- Job: the stop that a toy car's rear wheel is pushed home against. It turns with the axle.
- Datum: the outer end face of the wheel's gear, 7.1 mm across; distances run outward.
- Axle: a cross, 4.78 mm over arms of 1.8 mm. A child slides the piece on.
- Wheel hub: its 7.3 mm boss must stop at 2.3 mm. The boss has a 5.3 mm hole at its mouth. The tyre's inner face lies 1.0 mm nearer the gear than the boss's end.
- Above: a smaller gear, 10.2 mm across, on a shaft 16 mm from this axle. It ends at 0.1 mm, and the tyre must not touch it.
- Load: the push of a hand, some 25 N, along the axle.
- Two per car, 160,000 a year.

Without a stop, the hub would slide on until it met the gear, and the tyre would run 1.1 mm into the small gear beside it. A collar 2.3 mm long leaves 1.2 mm between them.

The push is only about 25 N, spread over the end face, so ABS is ample. The outside is 7.2 mm, close to the gear's end and the hub's boss, so both faces bear on a full ring outside the boss's hole. That leaves a wall of 1.2 mm at the tips of the cross.

The bore is a cross with 0.04 mm of play and no gripping lands. The collar is shut in between gear and hub, so it needs no hold of its own. Both ends have a lead-in, so it goes on either way round.

It is injection moulded round a cross-shaped core pin and parted in the middle.

CAD program (CadQuery, mm):

```python
"""Axle bush. The shoulder that the rear wheel is pushed home against.
About the bush's middle, with z outward along the axle: the gear's end face is at z = -1.15, the hub's boss at z = 1.15."""

import math
import cadquery as cq

AXLE_D, AXLE_ARM = 4.78, 1.8
AXLE_PLAY = 0.04
HUB_W = 8
HUB_THRUST = 0.5  # the boss stands proud of the hub's face by this
REAR_WHEEL_Y = 46.7
GEAR_Y = 36
COLLAR_W = 7.8
COLLAR_D = 7.2
BUSH_YS = (GEAR_Y + COLLAR_W / 2, REAR_WHEEL_Y - HUB_W / 2 - HUB_THRUST)  # the bush fills the room between gear and hub


def post(d, z0, z1, draft):
    """A round post of that diameter at z0, which narrows by the draft toward z1."""
    h = abs(z1 - z0)
    return cq.Solid.makeCone(
        d / 2, d / 2 - h * math.tan(math.radians(draft)), h, cq.Vector(0, 0, z0), cq.Vector(0, 0, z1 - z0)
    )


def cross_bore(length, lead_in=0.4):
    """A cross bore about z = 0, with a lead-in at each end."""
    arm = AXLE_ARM + AXLE_PLAY
    bore = (
        cq.Workplane("XY")
        .box(2 * AXLE_D, arm, length)
        .union(cq.Workplane("XY").box(arm, 2 * AXLE_D, length))
        .intersect(cq.Workplane("XY").circle((AXLE_D + AXLE_PLAY) / 2).extrude(length / 2, both=True))
    )
    for side in (-1, 1):
        bore = bore.union(
            cq.Workplane(obj=post(AXLE_D + lead_in, side * length / 2, side * (length / 2 - lead_in), draft=60))
        )
    return bore


width = BUSH_YS[1] - BUSH_YS[0]
result = cq.Workplane("XY").circle(COLLAR_D / 2).extrude(width / 2, both=True).cut(cross_bore(width))
```
